This is the fixed middle of a folding aeroplane wing; two are needed a year. Measure from the middle of the leading edge, on the flat underside: x along the span, y aft, z up. The outer panels continue its section, 175 mm in chord and 21.5 mm thick. Their fold lines cross the leading edge at x = ±628, skewed 11° outward toward the rear, and the hinge leaves reach z = 15.5. Two carbon strips of 10 x 2 run along y = 33, their outer faces at z = 0.9 and 17.6, with a spruce web between them. A spring tube of 15 x 359 mm lies each side at y = 53.5, z = 8.6, out to x = 570. Its cord is set from below, which takes room in to x = 155. A damper of 18 x 30 lies along each fold line from y = 104 to 134, its axis at z = -2.5, and its lug on the hinge leaf reaches z = 7. As the wing folds, a 3 mm latch tongue swings up through the upper skin, from the fold line at y = 56 to 42 mm inboard. Four M4 screws hold the panel to the pod at x = ±47, y = 23 and 155. A release key enters a 47 x 8.4 slot at y = 55, which a metal socket with 2 mm walls lines from below up to z = 19. Servo plugs of 7.9 x 2.6 must pass along the span. At 3 g the middle sees 82 N m. The shop cannot laminate.

The carbon strips take the bending, so the panel mainly has to hold the wing's shape and be light. Spruce routed from both sides does that without a mould. From below I cut eight bays between 4 mm ribs 125 mm apart and leave a 2.2 mm upper skin. The middle 118 mm has no bays, because the pod's screws and the key load it there.

The spar channel is 10.2 mm wide and 17.7 mm high, which leaves a bond line round the strips. A conduit 11 x 7 mm passes the servo plugs. Flat-roofed pockets take the hinge leaves, dampers, spring tubes and key socket, and a 5 mm slot at each end lets the tongue through. A rebate 0.8 mm deep, from y = 11 to 150.5, lets a thin lower skin close the box flush. The screw holes are 8.1 mm, so that metal sleeves can carry the clamping load past the soft wood. Both ends are cut 0.4 mm short of the fold line, so the hinge leaves meet before the wood does.

CAD program (FreeCAD, mm):

```python
"""Centre panel."""

import math
import FreeCAD as App
import Part
from FreeCAD import Vector

GLUE = 0.1  # bond line
CHORD = 175
TAPER_X = 665
FOIL_TOP = [(0, 3), (1.25, 5.2), (2.5, 6.35), (5, 7.85), (10, 9.6), (20, 11.3), (30, 11.7), (40, 11.4), (50, 10.5), (60, 9.2), (68, 7.5)]  # per cent of the chord, after Clark Y
FOIL_NOSE = [(0, 3), (0.8, 1.4), (2.5, 0.45), (6, 0)]
EDGE_T = 1.4  # trailing edge
TOP_SKIN, LOWER_SKIN, RIB = 2.2, 0.8, 4
SKIN_FRONT = 11
SKIN_REAR = 0.86
BAY_FRONT, BAY_REAR, BAY_R = 14, 0.82, 3.5
CENTRE_RIBS = [57 + 125 * k for k in range(5)]
SPAR_Y = 33
SPAR_W = 10
CENTRE_CAP = 2
LEAD_Y = 88
LEAD_W = 11
LEAD_Z = 7
WING_SCREW_X = 47
WING_SCREW_Y = (23, 155)
WING_SCREW_HOLE = 8.1
KEY_SLOT, KEY_Y = (47, 8.4), 55
SOCKET_WALL = 2
SOCKET_H = 19
FOLD_X, FOLD_SKEW, FOLD_DROP, FOLD_GAP = 628, 11, 2.5, 0.4
LEAF_V = (24, 98)
LEAF_TOP = 18
TONGUE_V = 57
TONGUE_SLOT = (-45, 9, 5)
INNER_BAR = 20
DAMPER_V = 102
DAMPER = (18, 30)
DAMPER_ARM = (7, 4)
DAMPER_LUG_TOP = 9.5
SPRING_SEAT_X, SPRING_Y, SPRING_Z = 570, 53.5, 8.6
FOLD_SPRING = dict(wire=2.5, outer=13.2, active_coils=96, free_length=393, fitted_length=326)
PISTON_L, OVERTRAVEL, TUBE_PLUG = 14, 3, (8, 2, 6)  # bore, flange, spigot; without its cord the piston rests on a plug
SPRING_TUBE = (15, 0.5, FOLD_SPRING["fitted_length"] + PISTON_L + OVERTRAVEL + 2 * TUBE_PLUG[2])
CORD_WINDOW = (60, 24)
CORD_WINDOW_X = 185
SIDES = {"left": 1, "right": -1}


def sin(degrees):
    return math.sin(math.radians(degrees))


def cos(degrees):
    return math.cos(math.radians(degrees))


def outline(points, r=0.0):
    """A polygon whose corners are rounded by r, or by a point's third number."""
    flat = [Vector(p[0], p[1], 0) for p in points]
    edges, ends = [], []
    for i, p in enumerate(points):
        corner = flat[i]
        radius = p[2] if len(p) > 2 else r
        if not radius:
            ends.append((corner, corner))
            continue
        before = (flat[i - 1] - corner).normalize()
        after = (flat[(i + 1) % len(flat)] - corner).normalize()
        half = before.getAngle(after) / 2
        reach = radius / math.tan(half)
        middle = corner + (before + after).normalize() * (radius / math.sin(half) - radius)
        ends.append((corner + before * reach, corner + after * reach))
        edges.append((i, Part.Arc(ends[-1][0], middle, ends[-1][1]).toShape()))
    arcs = dict(edges)
    loop = []
    for i in range(len(flat)):
        if i in arcs:
            loop.append(arcs[i])
        loop.append(Part.LineSegment(ends[i][1], ends[(i + 1) % len(flat)][0]).toShape())
    return Part.Face(Part.Wire(loop))


def corners(x0, x1, y0, y1):
    return [(x0, y0), (x1, y0), (x1, y1), (x0, y1)]


def centred(x, y, more=0.0):
    return corners(-x / 2 - more, x / 2 + more, -y / 2 - more, y / 2 + more)


def prism(points, z0, z1, r=0.0):
    """A list of corners, extruded from z0 to z1."""
    return outline(points, r).translated(Vector(0, 0, z0)).extrude(Vector(0, 0, z1 - z0))


def run(rows):
    """The distance along the rows at each of them."""
    lengths = [0.0]
    for a, b in zip(rows, rows[1:]):
        lengths.append(lengths[-1] + math.dist(a, b))
    return lengths


def curve(points, knots, start, end):
    """The cubic spline that passes the points at the knots, with set derivatives at both ends."""
    t = [knots[0], *knots, knots[-1]]
    poles = [points[0], points[0] + start * ((knots[1] - knots[0]) / 3), *points[1:-1],
             points[-1] - end * ((knots[-1] - knots[-2]) / 3), points[-1]]
    # the inner poles settle by repeated substitution
    for _ in range(100):
        for i in range(1, len(points) - 1):
            t0, t1, t2, t3, t4 = t[i - 1:i + 4]
            before = (t3 - t2) ** 2 / (t3 - t0)
            after = (t2 - t1) ** 2 / (t4 - t1)
            own = t3 - t1 - before - after
            poles[i + 1] = (points[i] * (t3 - t1) - poles[i] * before - poles[i + 2] * after) * (1 / own)
    spline = Part.BSplineCurve()
    spline.buildFromPolesMultsKnots(poles, [4] + [1] * (len(knots) - 2) + [4], knots, False, 3)
    return spline.toShape()


def foil(c):
    """The edges of a section in (y, z): lower nose, curved top, flat rear top, trailing edge, flat underside."""
    top = [Vector(0, c * u / 100, c * h / 100 + EDGE_T * (u / 100) ** 0.25) for u, h in FOIL_TOP]
    nose = [Vector(0, c * u / 100, c * h / 100) for u, h in FOIL_NOSE]
    end, heel = Vector(0, c, EDGE_T), Vector(0, c, 0)
    speed = c / 100
    return [
        curve(nose, run(FOIL_NOSE), Vector(0, 0, -speed), Vector(0, speed, 0)),
        curve(top, run(FOIL_TOP), Vector(0, 0, speed), (end - top[-1]).normalize() * speed),
        Part.LineSegment(top[-1], end).toShape(),
        Part.LineSegment(end, heel).toShape(),
        Part.LineSegment(heel, nose[-1]).toShape(),
    ]


def centre_form():
    """The centre panel's plain outside, longer than the piece."""
    section = Part.Face(Part.Wire(foil(CHORD))).translated(Vector(-TAPER_X - 10, 0, 0))
    return section.extrude(Vector(2 * (TAPER_X + 10), 0, 0))


def plan(u, v):
    """A point of the left fold in the wing's plan."""
    return FOLD_X + u * cos(FOLD_SKEW) + v * sin(FOLD_SKEW), v * cos(FOLD_SKEW) - u * sin(FOLD_SKEW)


def meets(u, y):
    """Where the line u of the fold crosses the station y."""
    return FOLD_X + (u + y * sin(FOLD_SKEW)) / cos(FOLD_SKEW), y


def fold_box(u0, u1, v0, v1):
    return [plan(u, v) for u, v in corners(u0, u1, v0, v1)]


def sided(points, s):
    return [(s * p[0], *p[1:]) for p in points]


SPAR_EDGES = (SPAR_Y - SPAR_W / 2 - GLUE, SPAR_Y + SPAR_W / 2 + GLUE)
LEAF_ROOF = LEAF_TOP - FOLD_DROP + GLUE
KEY_WAY = corners(-KEY_SLOT[0] / 2, KEY_SLOT[0] / 2, KEY_Y - KEY_SLOT[1] / 2, KEY_Y + KEY_SLOT[1] / 2)
KEY_WAY_R = KEY_SLOT[1] / 2 - 0.1
DAMPER_END = DAMPER_V + DAMPER_ARM[1] + 0.3 + DAMPER[1]
DAMPER_ROOF = DAMPER_LUG_TOP - FOLD_DROP + GLUE
INNER_SLOT = fold_box(TONGUE_SLOT[0], 6, TONGUE_V - TONGUE_SLOT[2] / 2, TONGUE_V + TONGUE_SLOT[2] / 2)
CENTRE_ROOF = LEAF_ROOF + CENTRE_CAP + GLUE


def centre_plan():
    half = [meets(-FOLD_GAP, -5), meets(-FOLD_GAP, CHORD + 5)]
    return half + sided(half[::-1], -1)


def centre_bays():
    """Each bay between two ribs: from x, to x, and its rear edge at both."""
    return [(*sorted((s * (a + RIB / 2), s * (b - RIB / 2))), BAY_REAR * CHORD, BAY_REAR * CHORD) for s in (1, -1) for a, b in zip(CENTRE_RIBS, CENTRE_RIBS[1:])]


def front_bay(row):
    """Ahead of the spar and across it, no higher than the spar's channel."""
    return corners(row[0], row[1], BAY_FRONT, SPAR_EDGES[1] + 2 * BAY_R + 0.2)


def rear_bay(row):
    return [(row[0], SPAR_EDGES[1]), (row[1], SPAR_EDGES[1]), (row[1], row[3]), (row[0], row[2])]


def centre_pockets():
    """Flat-topped rooms under the centre panel: name, corners, height."""
    end, tube = CENTRE_RIBS[-1] + RIB / 2, SPRING_TUBE[0] / 2 + GLUE
    hinge = [(end, SPAR_Y), (*meets(-16, SPAR_Y), 0), plan(-16, 18), plan(8, 18), plan(8, 102), meets(-30, 100), (end, 100)]
    rooms = [("hinge bay", hinge, LEAF_ROOF), ("damper bay", fold_box(-INNER_BAR - 1.5, 8, LEAF_V[1] - 10, DAMPER_END + 2), DAMPER_ROOF),
             ("spring channel", corners(CORD_WINDOW_X - CORD_WINDOW[0] / 2, SPRING_SEAT_X + 4, SPRING_Y - tube, SPRING_Y + tube), SPRING_Z + tube)]
    through = lambda y0, y1: corners(-TAPER_X - 20, TAPER_X + 20, y0, y1)
    socket = [(x, KEY_Y + y) for x, y in centred(*KEY_SLOT, SOCKET_WALL + GLUE)]
    return [("skin rebate", through(SKIN_FRONT, SKIN_REAR * CHORD), LOWER_SKIN), ("spar channel", through(*SPAR_EDGES), CENTRE_ROOF), ("conduit", through(LEAD_Y - LEAD_W / 2, LEAD_Y + LEAD_W / 2), LEAD_Z),
            ("seat of the key's socket", socket, SOCKET_H + GLUE), *((name, sided(points, s), z) for name, points, z in rooms for s in (1, -1))]


def make_centre_panel():
    form = centre_form()
    part = form.common(prism(centre_plan(), -1, 30))
    room = form.translated(Vector(0, 0, -TOP_SKIN))
    for row in centre_bays():
        part = part.cut(prism(rear_bay(row), -1, 30, BAY_R).common(room))
    for row in centre_bays():
        part = part.cut(prism(front_bay(row), -1, CENTRE_ROOF, BAY_R).common(room))
    for _, points, z in centre_pockets():
        part = part.cut(prism(points, -1, z, BAY_R - 0.3))
    part = part.cut(prism(KEY_WAY, -1, 30, KEY_WAY_R))
    for s in SIDES.values():
        part = part.cut(prism(sided(INNER_SLOT, s), -1, 30, 2.2))
        for y in WING_SCREW_Y:
            part = part.cut(Part.makeCylinder(WING_SCREW_HOLE / 2, 31, Vector(s * WING_SCREW_X, y, -1)))
    return part.removeSplitter()


result = make_centre_panel()
Part.show(result)
```
